Under each of the two belts of a crate conveyor lies a strip on which the belt slides at 0.15 m/s, wet and with detergent, carrying half of a 60 kg box. The belt is 150 mm wide and 10 mm thick, and must not wander sideways. The strip's steel seat is 2,796 mm long and lies 10 mm below the belt's underside. Along the belt's centre line, starting 60 mm from one end, it has seven places for M6 countersunk screws, 446 mm apart: a round hole in the middle and slots elsewhere, which let the screws shift 10 mm each way. At one end the conveyor bends down into a ramp, whose own strip begins 7 mm beyond this seat; it is of the same profile, 2,055 mm long and also fast at its middle. Temperature varies by 40 K. Ten strips a year.

The belt needs a slippery bed and a guide in one. An HDPE profile does both: a 10 mm base fills the gap between seat and belt, and a lip along each edge keeps the belt in line. The lips are 154 mm apart, which gives the belt 2 mm of play on each side. They rise 6 mm, so they stay 4 mm below the belt's top and never touch a box.

The profile is bought in lengths, sawn to 2,785 mm and drilled. Its seven holes are plain and 6.6 mm wide, because the seat's slots take up the growth. With about 0.18 mm per metre and kelvin, half the strip grows 1.4 x 0.18 x 40 = 10 mm, just what the slots allow.

At the ramp, the strip ends 11 mm short of its seat. The ramp's strip grows 1.03 x 0.18 x 40 = 7.4 mm toward it, which makes about 17 mm in all. A strip as long as the seat would leave a gap of only 7 mm: fitted cold, the two would butt and bow up under the belt. The shorter one leaves 7 + 11 = 18 mm. Its holes still match the seat's, so the last one lies 49 mm from that end.

The countersinks are cut 14.4 mm wide, so that the screw heads lie about 0.5 mm below the sliding face and can't catch the belt.

The model, in OpenSCAD:

```openscad
// Infeed wear strip. It lies along z, with the ramp beyond its far end; x points up, from the seat at x = -5 to the belt's underside at x = 5.

$fn = 96;

WEAR_STRIP = [[-5, -85], [11, -85], [11, -77], [5, -77], [5, 77], [11, 77], [11, 85], [-5, 85]]; // its lips guide the belt
CLEAR = 6.6; // M6
NOTCH = 80;
INFEED_HEAD = 920;
KNEE_X = 3800;
INFEED_L = KNEE_X - INFEED_HEAD - 4;
STRIP = INFEED_L - NOTCH;
FIXINGS = 7;
KNEE_ROOM = 11; // the strip ends so far short of its seat, to let it and the ramp's strip grow toward each other
MARGIN = 60; // from the strip's ends to the outer screws
SEAT_X = -5;
BELT_X = 5;
SINK_R = 7.22;
eps = 0.01;

function spread(length, margin) =
    [for (k = [0 : FIXINGS - 1]) margin + k * (length - 2 * margin) / (FIXINGS - 1)];

// A screw hole down along -z, with a 90 degree countersink at z = 0.
module countersunk_hole(r, sink_r, depth) {
    translate([0, 0, -depth - eps])
        cylinder(r = r, h = depth + 2 * eps);
    translate([0, 0, r - sink_r])
        cylinder(r1 = r, r2 = sink_r + eps, h = sink_r - r + eps);
}

difference() {
    linear_extrude(STRIP - KNEE_ROOM)
        polygon(WEAR_STRIP);
    for (z = spread(STRIP, MARGIN))
        translate([BELT_X, 0, z])
            rotate([0, 90, 0])
                countersunk_hole(CLEAR / 2, SINK_R, BELT_X - SEAT_X);
}
```
